For a drive that tilts a frame slowly through 90 degrees and holds it there, design the wheel that meshes with a steel worm.

- Worm: single start, right-hand, module 2, pitch diameter 26 mm, lead angle 4.4 degrees. It is already in place when the wheel goes on, along the wheel's own axis.
- Centre distance 85.2 mm; ratio 72.
- The wheel sits on a 39.94 mm steel journal, in a space 16 mm wide between a clutch and its spring.
- The clutch touches one face between 50 and 68 mm radius. The spring touches the other at 40 mm radius. They press with 10.5 kN. At 95 N m the wheel slips on the clutch, and the spring turns with it.
- Total backlash about 0.25 mm, half of it already cut in the worm's thread; greased, indoors.
- 30 a year.

Phosphor bronze runs well against a steel worm and also against the clutch's steel land, so one material serves teeth and friction face. The blank is a plain disc, 16 mm wide with a 40 mm bore. Both faces are flat where clutch and spring press. One end of the bore has a 1 mm chamfer to start it on the journal.

The 72 teeth are hobbed at the worm's lead angle, without a throat. A throated wheel would wrap round the worm and couldn't be put on along its axis. This one is screwed into mesh from the end of the shaft. The price is a smaller contact area, acceptable at this speed.

At slip the teeth carry 95 N m / 0.0722 m = 1.3 kN. If one tooth takes it all, its root sees about 1316 / (16 x 2 x 0.42) = 98 MPa.

CAD program (FreeCAD, mm):

```python
"""Worm wheel."""

from math import acos, asin, cos, degrees, pi, radians, sin, tan
import FreeCAD as App
import Part
from FreeCAD import Vector

FLANK = radians(20)  # pressure angle of all teeth
MODULE = 2
TEETH = 72
WORM_D = 26
BACKLASH = 0.25
LEAD_ANGLE = degrees(asin(MODULE / WORM_D))
WHEEL_MODULE = MODULE / cos(radians(LEAD_ANGLE))  # in the plane of the wheel
WHEEL_W, WHEEL_BORE = 16, 40
UP = Vector(0, 0, 1)


def polar(radius, angle):
    return Vector(radius * cos(radians(angle)), radius * sin(radians(angle)), 0)


def gear(module, teeth, backlash):
    """Involute outline of 20 degrees, with a tooth on +X."""
    pitch = module * teeth / 2
    base, root, tip = pitch * cos(FLANK), pitch - 1.25 * module, pitch + module
    involute = lambda r: tan(acos(base / r)) - acos(base / r)
    half = lambda r: degrees((pi * module / 2 - backlash) / (2 * pitch) + involute(pitch) - involute(r))
    edges = []
    for a in (360 * k / teeth for k in range(teeth)):
        gap = a + 180 / teeth
        next_tooth = a + 360 / teeth
        for points in (
            [polar(r, a - half(r)) for r in (root, pitch, tip)],
            [polar(tip, a - half(tip)), polar(tip, a), polar(tip, a + half(tip))],
            [polar(r, a + half(r)) for r in (tip, pitch, root)],
            [polar(root, a + half(root)), polar(root, gap), polar(root, next_tooth - half(root))],
        ):
            edges.append(Part.Arc(*points).toShape())
    return Part.Wire(edges)


twist = degrees(WHEEL_W * tan(radians(LEAD_ANGLE)) / (WHEEL_MODULE * TEETH / 2))

# hobbed teeth without a throat
spine = Part.Wire(Part.makeLine(Vector(0, 0, 0), Vector(0, 0, WHEEL_W)))
helix = Part.Wire(Part.makeHelix(360 / twist * WHEEL_W, WHEEL_W, 1).Edges)
sweep = Part.BRepOffsetAPI.MakePipeShell(spine)
sweep.setAuxiliarySpine(helix, True, 0)
sweep.add(gear(WHEEL_MODULE, TEETH, BACKLASH / 2), False, False)
sweep.build()
sweep.makeSolid()
wheel = sweep.shape()
wheel.Placement = App.Placement(Vector(0, 0, -WHEEL_W / 2), App.Rotation(UP, -twist / 2))

# bore, countersunk at 90 degrees from below
bottom = Vector(0, 0, -WHEEL_W / 2)
sink = WHEEL_BORE / 2 + 1
wheel = wheel.cut(Part.makeCylinder(WHEEL_BORE / 2, WHEEL_W, bottom))
wheel = wheel.cut(Part.makeCone(sink, 0, sink, bottom))

result = wheel
Part.show(result)
```
